Fitters set the release torque of an overload clutch by turning this nut against its springs, then lock it with one screw.

- Runs on an M55 × 1.5 hub thread and carries up to 2,700 N.
- Turned with a DIN 1810 hook spanner, size 80-90, with up to 60 Nm.
- Below it lies a 2 mm lock washer that cannot turn. It has 15 equal slots on a 73 mm circle, each 6° longer than an M6 screw needs.
- The locking screw is M6 × 12 with a 1.6 mm split washer under its head. Its tip must pass through the lock washer.
- It must be lockable wherever it stands.
- Used indoors; 1,500 needed a year.

One hole would meet a slot centre only every 24°. Four holes at 90° meet one every 6°, and since the slots are 6° longer than the screw needs, one hole is always open. The fitter looks through the holes and picks it.

The nut is 7 mm thick. The screw then reaches 12 − 1.6 − 7 = 3.4 mm below it, through the 2 mm washer with 1.4 mm to spare. About 5 mm of full thread remains between the chamfered mouths, over three turns.

C45 tube is turned and threaded to 87 mm outside, within the spanner's range. Four slots, 10 mm wide and 4.5 mm deep with R1.25 corners, take the hook. They run right through so they can be milled from above in the same clamping as the holes, and they stand midway between the holes to keep metal around the threads.

The model, in build123d:

```python
"""Adjusting nut."""

import math
from build123d import *

M6, M6_SINK = 6, 7.4
NUT_D, NUT_T, NUT_EDGE, NUT_MOUTH = 87, 7, 0.7, 1
SLOTS, SLOT_W, SLOT_DEPTH, SLOT_R, LOCK_CIRCLE = 4, 10, 4.5, 1.25, 73
LOCK_ANGLE = 180 / SLOTS
THREAD_D = 55
UP = (Align.CENTER, Align.CENTER, Align.MIN)


def rims(piece, *places):
    """The circular edges at the given (diameter, height)."""
    circles = piece.edges().filter_by(GeomType.CIRCLE)
    return [e for e in circles if any(math.dist((2 * e.radius, e.arc_center.Z), place) < 1e-3 for place in places)]


with BuildPart() as nut:
    Cylinder(NUT_D / 2, NUT_T, align=UP)
    Hole(THREAD_D / 2)
    chamfer(rims(nut, (NUT_D, 0), (NUT_D, NUT_T)), NUT_EDGE)
    chamfer(rims(nut, (THREAD_D, 0), (THREAD_D, NUT_T)), NUT_MOUTH)
    with BuildSketch():
        with PolarLocations(NUT_D / 2, SLOTS):
            RectangleRounded(2 * SLOT_DEPTH, SLOT_W, SLOT_R)
    extrude(amount=NUT_T, mode=Mode.SUBTRACT)
    with Locations((0, 0, NUT_T)), PolarLocations(LOCK_CIRCLE / 2, SLOTS, start_angle=LOCK_ANGLE):
        CounterSinkHole(M6 / 2, M6_SINK / 2, NUT_T, counter_sink_angle=90)

result = nut.part
```
